The rear of a mower's cutting deck hangs on two arms, one near each end of a steel cross shaft of 20 mm tube to which they are welded. Each arm carries the deck on a screw with an 8 mm shoulder, 5 mm long, whose axis is 100 mm from the shaft's. The arms swing between 13 and 69 degrees below the horizontal as the cut is set. Each bears about 40 N of deck; a stump can push one with 240 N in the plane of its swing, and on a steep bank the deck pulls it sideways with 48 N. Wet clippings cover everything. We use 8,000 a year.

Sideways pull decides the thickness, since the arm is weakest that way. In 4 mm plate, 48 N x 90 mm beside the shaft act on about 31 x 4² / 6 = 83 mm³: 52 MPa. Four millimetres also leave the 5 mm shoulder 1 mm of play, so the joint turns freely with its screw tight.

The outline is laser-cut from mild steel, which welds to the shaft, and tapers from 32.5 mm at the shaft to 23 mm at the eye, as the bending does. In its own plane the arm is very stiff: the stump's 240 N at 85 mm make some 32 MPa.

The shaft hole is 20.3 mm, so the arm slides along the tube to its place before welding. The eye is 8.2 mm for the shoulder. Both ends are rounded, so little grass catches there. The plate is deburred, then coated together with its shaft.

The model, in build123d:

```python
"""Crank."""

from math import radians, sin, tan
from build123d import *

CRANK = 100
SHAFT_D = 20
LINK_T = 4
Z = Vector(0, 0, 1)
CUTAWAY = Mode.SUBTRACT


def profile(points, plane=Plane.XY):
    """The face inside a list of corners (u, v) or (u, v, radius)."""
    corners, runs = [Vector(*p[:2]) for p in points], []
    for k, p in enumerate(points):
        here, r = corners[k], p[2] if len(p) > 2 else 0
        back, on = (corners[k - 1] - here).normalized(), (corners[(k + 1) % len(points)] - here).normalized()
        half = radians(back.get_angle(on)) / 2
        runs.append([here + back * r / tan(half), here + (back + on).normalized() * (r / sin(half) - r), here + on * r / tan(half)] if r else [here])
    edges = []
    for run, following in zip(runs, runs[1:] + runs[:1]):
        edges += [Edge.make_three_point_arc(*run)] if len(run) > 1 else []
        edges += [Edge.make_line(run[-1], following[0])] if (run[-1] - following[0]).length > 1e-6 else []
    return plane * Face(Wire(edges))


eye = 8.2
outline = [(-16, -17, 15.5), (CRANK + 11, -11, 10.4), (CRANK + 11, 11, 10.4), (-16, 17, 15.5)]
t = LINK_T
holes = [(0, 0, SHAFT_D + 0.3), (CRANK, 0, eye)]
windows = ()

with BuildPart() as p:
    with BuildSketch():
        add(profile(outline))
        for u, v, d in holes:
            with Locations((u, v)):
                Circle(d / 2, mode=CUTAWAY)
        for window in windows:
            add(profile(window), mode=CUTAWAY)
    extrude(amount=t, dir=Z)

result = p.part
```
